This is the front plate of a carriage that rolls on a 60 × 80 mm beam and carries a leg under the glass: 5.5 kN down and 540 N·m of twist. From the carriage's centre on the beam's axis, it meets:

- two bridges, 276 mm long, at z = ±46 to ±52;
- 20 mm top-roller pins at x = ±114, z = 63.5, shared with a rear plate;
- side rollers, 16 mm in diameter and 12 mm wide, centred within the plate at x = ±36, z = -22, on upright 5 mm pins;
- pressed pad studs of 12.1 mm at x = ±105, z = 0;
- M10 handle screws at x = ±120, z = ±86;
- two cheeks, 190 mm high, at x = ±51 to ±57.

The leg's nuts, at x = ±39.2, z = ±63 and ±84 in front, are tightened from behind with a straight socket. 40 a year.

The outline follows the cheeks and the socket. Between the cheeks the plate is cut back to z = ±53, just past the bridges, so the socket reaches all eight nuts. Arms from x = 50 to 62 run up and down to z = ±100 and give the cheeks a full-height weld. The outer corners, equally high, carry handles and roller pins.

I laser cut it from 8 mm S355. A roller pin puts about 1.4 kN into each plate, only 9 MPa on 20 × 8 mm. The pin holes are reamed through both plates after welding, so the pins line up.

The side rollers sit in windows of 18 × 12.6 mm and stand 4 mm out of either face. Their 5 mm pins go in from the lower edge, 50.5 mm deep, with 1.5 mm of steel on each side. The stud holes are reamed to 12 mm for a press fit.

CAD program (OpenSCAD, mm):

```openscad
// Carriage front.

$fn = 96;

CLEAR_10 = 11;
BEAM_H = 80;
ROLLER_D = 47;
ROLLER_BORE = 20;
CARRIAGE_L = 276;
CARRIAGE_H = 200;
CARRIAGE_T = 8;
BRIDGE_T = 6;
WEAR_GAP = 6;
WEAR_STUD = 12;
WEAR_X = 105;
CARRIAGE_Z = BEAM_H / 2 + WEAR_GAP;
CARRIAGE_EDGE = CARRIAGE_Z + BRIDGE_T + 1;
TOP_ROLLER_X = 114;
TOP_ROLLER_Z = (BEAM_H + ROLLER_D) / 2;
// track roller NATR 5 PP
SIDE_ROLLER_D = 16;
SIDE_ROLLER_BORE = 5;
SIDE_ROLLER_W = 12;
SIDE_ROLLER_X = 36;
SIDE_ROLLER_Z = 22;
SIDE_PIN_L = 50;
HANDLE_X = 120;
HANDLE_Z = 86;
SIDES = [-1, 1];
eps = 0.01;

HANDLE_HOLES = [for (x = SIDES, y = SIDES) [x * HANDLE_X, y * HANDLE_Z]];
WEAR_HOLES = [for (side = SIDES) [side * WEAR_X, 0]];
SIDE_PIN_HOLE = SIDE_PIN_L + 0.5;

function unit(v) = v / norm(v);
function xy(p) = [p[0], p[1]];

// The arc that rounds the square corner p, between its neighbours a and b.
function corner(a, p, b, steps = $fn / 4) =
    let (r = p[2], u = unit(xy(a) - xy(p)), v = unit(xy(b) - xy(p)))
    [for (i = [0:steps])
        let (t = 90 * i / steps)
        xy(p) + r * (u * (1 - sin(t)) + v * (1 - cos(t)))];

// A polygon with square corners; a point's third number rounds that corner.
module outline(points) {
    n = len(points);
    polygon([for (i = [0:n - 1])
        each corner(points[(i + n - 1) % n], points[i], points[(i + 1) % n])]);
}

// The corners of an outline that is symmetric about its y axis, from those of its right half.
function mirrored(half) = concat(
    half,
    [for (i = [len(half) - 1:-1:0]) [-half[i][0], half[i][1], half[i][2]]]
);

module centred(w, h, r) {
    offset(r = r) square([w - 2 * r, h - 2 * r], center = true);
}

// Holes right through, along z.
module pierce(d, points) {
    for (p = points)
        translate([p[0], p[1], -eps])
            cylinder(d = d, h = CARRIAGE_T + 2 * eps);
}

// In either plate: the wear pads' holes, the top rollers' pins, and windows for the two side rollers with their pins' holes
module carriage_seats(top) {
    pierce(WEAR_STUD, WEAR_HOLES);
    pierce(ROLLER_BORE, [for (side = SIDES) [side * TOP_ROLLER_X, top * TOP_ROLLER_Z]]);
    for (side = SIDES) {
        translate([side * SIDE_ROLLER_X, -SIDE_ROLLER_Z, -eps])
            linear_extrude(height = CARRIAGE_T + 2 * eps)
                centred(SIDE_ROLLER_D + 2, SIDE_ROLLER_W + 0.6, 1);
        translate([side * SIDE_ROLLER_X, -CARRIAGE_EDGE - eps, CARRIAGE_T / 2])
            rotate([-90, 0, 0])
                cylinder(d = SIDE_ROLLER_BORE, h = SIDE_PIN_HOLE + eps);
    }
}

// Drawn lying on its rear face, the one towards the beam, so that y here is the brief's z.
// Notched between the cheeks, so that a straight socket reaches the leg's nuts from behind.
module carriage_front() {
    w = CARRIAGE_L / 2;
    h = CARRIAGE_H / 2;
    quarter = [
        [50, CARRIAGE_EDGE, 4], [50, h, 2], [62, h, 4], [62, 60, 12],
        [100, 60, 12], [100, h, 6], [w, h, 8]
    ];
    half = concat(
        quarter,
        [for (i = [len(quarter) - 1:-1:0]) [quarter[i][0], -quarter[i][1], quarter[i][2]]]
    );
    difference() {
        linear_extrude(height = CARRIAGE_T) outline(mirrored(half));
        pierce(CLEAR_10, HANDLE_HOLES);
        carriage_seats(1);
    }
}

carriage_front();
```
